- Holds a pair of thrust bearings in a robot's elbow actuator, and carries the tube that shields its ball screw.
- Origin: the upper face of the bearings' outer rings, on the screw's axis.
- The rings are 30 mm outside and 19.5 mm inside, in a 30 mm bore. The block's face, 48 mm square, is 1.5 mm above them; a narrow pair lowers the rings by up to 0.24 mm.
- Four M4 cap screws on a 40 mm circle, heads 7 mm across, pull toward the block.
- The shield tube is 28.575 mm outside and 26.775 mm inside. It starts 4 mm above the rings and is held only here at this end.
- The ball nut, 26 mm across, comes down to 7.8 mm. It is already on the screw when this part is slid on from above, over it.
- Peak pull on the bearings: 4.4 kN upward.
- 25 a year.

The screws must clamp the rings, not the block. A 29.96 mm spigot, 2 mm long, reaches the rings while the flange is still 0.5 mm off the block. With the narrowest pair 0.26 mm remains.

Everything is round about one axis, so it is turned from 6061 bar, and the four 4.5 mm holes are drilled in a jig. Anodising protects it.

The flange is 48 mm across and 7 mm thick. Rings and screws are 5.8 mm apart in radius. As the flange stands off the block, the screws' whole clamp bends it, not only the 4.4 kN pull. Tightened to 3 N m, each screw pulls with about 3.75 kN, so the four hold the rings with 15 kN and bend the flange with 87 N m. Round the neck's root that is 105 MPa; 6061-T6 yields at 240 MPa.

The bore matches the tube's 26.775 mm, which lets the nut pass. The tube is bonded into a socket 16 mm deep, which keeps it square. The neck round it is 32.4 mm across, 0.3 mm inside the screw heads.

The model, in CadQuery:

```python
"""Bearing retainer."""

import cadquery as cq

PILOT_PLAY = 0.04
BLOCK_W = 48
BLOCK_PCD = 40
RETAINER_T = 7
THRUST_BEARING, BEARING_Z = (10, 30, 18), -8
RETAINER_SPIGOT = 2
BARREL_D = 28.575
BARREL_WALL = 0.9
BARREL_Z = (14, 278)
METRIC = {2.5: (0.45, 2.9, 2, 4.5, 4.7, 5.6), 3: (0.5, 3.4, 2.5, 5.5, 5.7, 6.72), 4: (0.7, 4.5, 3, 7, 7.6, 8.96), 5: (0.8, 5.5, 4, 8.5, 9.5, 11.2),
          6: (1, 6.6, 5, 10, 10.5, 13.44), 8: (1.25, 9, 6, 13, 14, 17.92), 10: (1.5, 11, 8, 16, 17.5, 22.4)}


def clearance(d):
    return METRIC[d][1]


BEARING_TOP = BEARING_Z + THRUST_BEARING[2]

inside, socket, floor, top = BARREL_D - 2 * BARREL_WALL, BARREL_D + 0.1, BARREL_Z[0] - BEARING_TOP, 20
spigot, under, over = THRUST_BEARING[1] - PILOT_PLAY, RETAINER_SPIGOT, RETAINER_SPIGOT + RETAINER_T

pilot = cq.Workplane("XY").circle(spigot / 2).extrude(under).faces("<Z").chamfer(0.3)
flange = (
    cq.Workplane("XY", origin=(0, 0, under))
    .circle(BLOCK_W / 2)
    .extrude(RETAINER_T)
    .faces("<Z").chamfer(0.3)
    .faces(">Z").chamfer(0.5)
)
collar = (
    cq.Workplane("XY", origin=(0, 0, over))
    .circle(32.4 / 2)
    .extrude(top - over)
    .faces(">Z").chamfer(0.8)
)

result = (
    pilot.union(flange).union(collar)
    .faces(">Z").workplane(origin=(0, 0, top)).hole(inside)
    .faces(">Z").workplane(origin=(0, 0, top)).hole(socket, top - floor)
    .faces(">Z").edges(cq.selectors.RadiusNthSelector(0)).chamfer(0.3)
    .faces(">Z").workplane(origin=(0, 0, top))
    .polarArray(BLOCK_PCD / 2, 45, 360, 4)
    .hole(clearance(4))
)
```
